What holds the glass dome on our flash lamp, and keeps water out of a housing with 330 V inside? That is your part. Six a year.

Datum is the front end face of the lamp's aluminium barrel. Behind it the barrel has a turned seat, 115 mm in diameter and 14 mm long, then steps up to 116 mm. Three M3 threads go radially right through the seat's wall, 8.5 mm behind the face, 120° apart. In front lie a 2 mm reflector, a foam ring, the dome's 110 x 3 mm flange and a second foam ring. Both foam rings are 114 mm across and must be squeezed from 3 to 2 mm. The dome itself is 100 mm in diameter.

Squeezed, the foam pushes outward with up to about 200 N. The dome must come off for a new tube, in the field. Expect dripping water and knocks.

Everything here is round and must seal, so the bezel is turned in aluminium 6061-T6 from thick tube.

The stack adds up to 2 + 2 + 3 + 2 = 9 mm, so the front lip's inner face lies 9 mm ahead of the barrel's end. That distance sets the foam's squeeze. The lip is 3 mm thick with a 102 mm opening. It clears the dome by 1 mm and laps its flange by 4 mm.

The skirt reaches 13 mm back over the seat, with a 115.2 mm bore, and stops 1 mm short of the barrel's step. Inside it a groove, 2.7 mm wide and 118.1 mm in diameter, holds a 2 mm O-ring. The gap left is 1.55 mm, which squeezes the cord by 22 %.

Three 3.4 mm holes take the radial screws, at 67 N each. They sit behind the O-ring, and their threads lead into the housing, so they are bedded in sealant. The outside diameter is 121 mm, which leaves 1.45 mm of wall behind the groove.

The part in FreeCAD (millimetres):

```python
"""Flash bezel. z runs along the lamp's axis toward the dome; the barrel's front end face, the datum, lies at z = 104."""

import math
import FreeCAD as App
import Part
from FreeCAD import Vector

CLEAR = {3: 3.4, 4: 4.5, 5: 5.5, 6: 6.6, 8: 9}  # clearance holes for metric screws
SQUEEZED = 2
BARREL_D = 116
BARREL_Z = (-40, 104)
BEZEL_LAP = 13
BEZEL_SCREWS = (150, 270, 30)
BARREL_SEAT_D = 115
BEZEL_GROOVE_DEEP = 1.55
BEZEL_GROOVE_W = 2.7
BEZEL_D = 121
REFLECTOR_T = 2
DOME_D = 100
DOME_FLANGE = (110, 3)
DOME_Z = BARREL_Z[1] + REFLECTOR_T + SQUEEZED


def polar(radius, angle):
    return radius * math.cos(math.radians(angle)), radius * math.sin(math.radians(angle))


def rod(d, a, b):
    """A cylinder from a to b."""
    way = Vector(*b) - Vector(*a)
    return Part.makeCylinder(d / 2, way.Length, Vector(*a), way)


def spun(profile):
    """Revolves a half section (radius, z) about Z."""
    points = [Vector(r, 0, z) for r, z in profile]
    face = Part.Face(Part.makePolygon(points + points[:1]))
    return face.revolve(Vector(0, 0, 0), Vector(0, 0, 1), 360)


BEZEL_SCREW_Z = BARREL_Z[1] - BEZEL_LAP + 4.5
BEZEL_BORE, BEZEL_GROOVE_D, BEZEL_GROOVE_Z = BARREL_SEAT_D + 0.2, BARREL_SEAT_D + 2 * BEZEL_GROOVE_DEEP, (BARREL_Z[1] - 2 - BEZEL_GROOVE_W, BARREL_Z[1] - 2)
BEZEL_Z = (BARREL_Z[1] - BEZEL_LAP, DOME_Z + DOME_FLANGE[1] + SQUEEZED)
BEZEL_OUTSIDE = [(BEZEL_D / 2 - 2, BEZEL_Z[1] + 3), (BEZEL_D / 2, BEZEL_Z[1] + 1), (BEZEL_D / 2, BEZEL_Z[0] + 0.5), (BEZEL_D / 2 - 0.5, BEZEL_Z[0])]
BEZEL_INSIDE = [(BEZEL_BORE / 2 + 0.5, BEZEL_Z[0]), (BEZEL_BORE / 2, BEZEL_Z[0] + 0.5), (BEZEL_BORE / 2, BEZEL_Z[1]), (DOME_D / 2 + 1, BEZEL_Z[1]), (DOME_D / 2 + 1, BEZEL_Z[1] + 3)]


def make_flash_bezel():
    part = spun(BEZEL_OUTSIDE + BEZEL_INSIDE)
    part = part.cut(rod(BEZEL_GROOVE_D, *[(0, 0, z) for z in BEZEL_GROOVE_Z]))
    for angle in BEZEL_SCREWS:
        part = part.cut(rod(CLEAR[3], (0, 0, BEZEL_SCREW_Z), (*polar(BARREL_D, angle), BEZEL_SCREW_Z)))
    return part


result = make_flash_bezel()
Part.show(result)
```
